Both legs of an 11 kg walking robot hang from this piece, which joins their first joint units to the torso floor. Take the middle between the legs, on the units' common axis, as datum, with x forward and z up. The two units are 50 mm square and fill y = 1 to 49 mm on each side, with M3 threads in their front and rear flanks at y = ±20 and ±40, z = ±15; their plugs enter from the front within y = ±10, z = ±14. The torso floor lies at z = 31, with M3 threads at x = ±14, y = ±24. Each unit turns its leg with up to 28 N m, and a landing pushes up with 340 N, 91 mm to one side. We build 100 a year, and moving yokes begin at y = ±50.

The units fix the inside, so the natural shape is an inverted channel that they slide into from below. I mill it in one piece from 7075, which leaves no joint between its walls and its roof.

The channel is 50.08 mm wide inside, a sliding fit, with walls of 3 mm. They reach down to z = −21, 6 mm past the lower screws. The channel is 90 mm long, so it ends 5 mm short of the yokes.

The roof is 6 mm thick. Its four screws sit in counterbores 3.2 mm deep, so their heads stay clear of the units lying directly below. If both legs drive the same way, 56 N m over 28 mm, shared by two screws, pulls each with 1,000 N. A landing tilts the frame sideways and adds 340 × 91 / 48 / 2 = 320 N.

A 32 × 29 mm window in the front wall lets all the plugs in and still leaves 3.7 mm between its rounded corners and the nearest screw holes.

The model, in CadQuery:

```python
"""Pelvis frame."""

import cadquery as cq

HIP_OUT = 50
CLEAR = {2: 2.2, 2.5: 2.7, 3: 3.4, 4: 4.5}
GRIP = 3
HEAD_ROOM = 6
EDGE = 1
FORK_PLAY = 0.08  # between two lugs and the module that slides in
WINDOW_W = 29

LEG_HALF = 50 / 2
LEG_MOUNT = 15
LEG_ROWS = (10, 30)
PLATE = 3
TORSO_BOTTOM = 31
PELVIS_SCREWS = [(x, y) for x in (-14, 14) for y in (-24, 24)]
PELVIS_LUGS = [(s * (HIP_OUT - row), u) for s in (-1, 1) for row in LEG_ROWS for u in (-LEG_MOUNT, LEG_MOUNT)]

wall, low = LEG_HALF + PLATE, -LEG_MOUNT - 6

part = (
    cq.Workplane("XY", origin=(0, 0, low))
    .box(2 * wall, 2 * (HIP_OUT - 5), TORSO_BOTTOM - low, centered=(True, True, False))
    .faces(">Z")
    .edges()
    .chamfer(EDGE)
)
room = cq.Workplane("XY", origin=(0, 0, low)).box(
    2 * LEG_HALF + FORK_PLAY, 2 * HIP_OUT, LEG_HALF - low, centered=(True, True, False)
)
part = part.cut(room)

# for the plugs of both hip pitch modules
window = cq.Workplane("YZ").rect(32, WINDOW_W).extrude(wall).edges("|X").fillet(4.5)
part = part.cut(window)

lug_holes = cq.Workplane("YZ").pushPoints(PELVIS_LUGS).circle(CLEAR[3] / 2).extrude(wall, both=True)
part = part.cut(lug_holes)

under_top = cq.Plane(origin=(0, 0, LEG_HALF), xDir=(1, 0, 0), normal=(0, 0, -1))
screw_holes = (
    cq.Workplane(under_top)
    .pushPoints(PELVIS_SCREWS)
    .circle(CLEAR[3] / 2)
    .extrude(-(TORSO_BOTTOM - LEG_HALF))
)
head_holes = (
    cq.Workplane(under_top)
    .pushPoints(PELVIS_SCREWS)
    .circle(HEAD_ROOM / 2)
    .extrude(-(TORSO_BOTTOM - LEG_HALF - GRIP + 0.2))
)
part = part.cut(screw_holes).cut(head_holes)

result = part
```
